In a luggage cart's suspension one lever rests on another and pushes it down. Both tilt as the floor changes. Something must stand between them that rolls and slides quietly, without grease.

- The upper lever is 20 mm thick, with a flat underside and an 8 mm hole through it.
- The lower lever's flat top is 4 mm below that underside when both are level.
- The levers tilt against each other by up to 6.4°, and slide a little.
- Load: up to 410 N, always pressing.
- At the contact the upper lever is 25 mm wide and the lower one 22 mm long.
- Bare aluminium on both sides; dry, with some carpet dust.
- 120 a year.

Aluminium on aluminium would gall, so the contact is nylon. PA12 slides dry, and at 120 a year printing it from powder needs no tool.

The face is a dome of 60 mm radius on a disc 20 mm across, 4 mm high at its middle. At the disc's edge the dome's slope is asin(10/60) = 9.6°. The levers tilt only 6.4°, so the edge never digs in and the contact stays on the dome. A smaller radius would roll as well but press harder. With 60 mm, 410 N spreads over a spot about 4 mm across, some 30 MPa on average. That is near what PA12 bears for long, so wear is the thing to test.

A stem 7.7 mm thick and 8 mm long locates the pad in the lever's hole, with 0.15 mm all round for adhesive. Its tip is chamfered to find the hole.

The part in FreeCAD (millimetres):

```python
"""Heel pad. Bonded under the upper lever; its dome rocks and slides on the lower one."""

import FreeCAD as App
import Part
from FreeCAD import Vector

LEAD_IN = 0.5
CASTOR_H = 100
HEEL_Z = 96
HEEL_PAD_D = 20
HEEL_PAD_R = 60
HEEL_STEM_D = 8
HEEL_STEM_L = 8

r, high = HEEL_PAD_D / 2, CASTOR_H - HEEL_Z
dome = Part.makeSphere(HEEL_PAD_R, Vector(0, 0, HEEL_PAD_R - high))
pad = dome.common(Part.makeCylinder(r, high + 1, Vector(0, 0, -high - 1)))
stem = Part.makeCylinder(HEEL_STEM_D / 2 - 0.15, HEEL_STEM_L)
pad = pad.fuse(stem).removeSplitter()
top_edges = [e for e in pad.Edges if e.CenterOfMass.z > HEEL_STEM_L - 0.01]
pad = pad.makeChamfer(LEAD_IN, top_edges)

result = pad
Part.show(result)
```
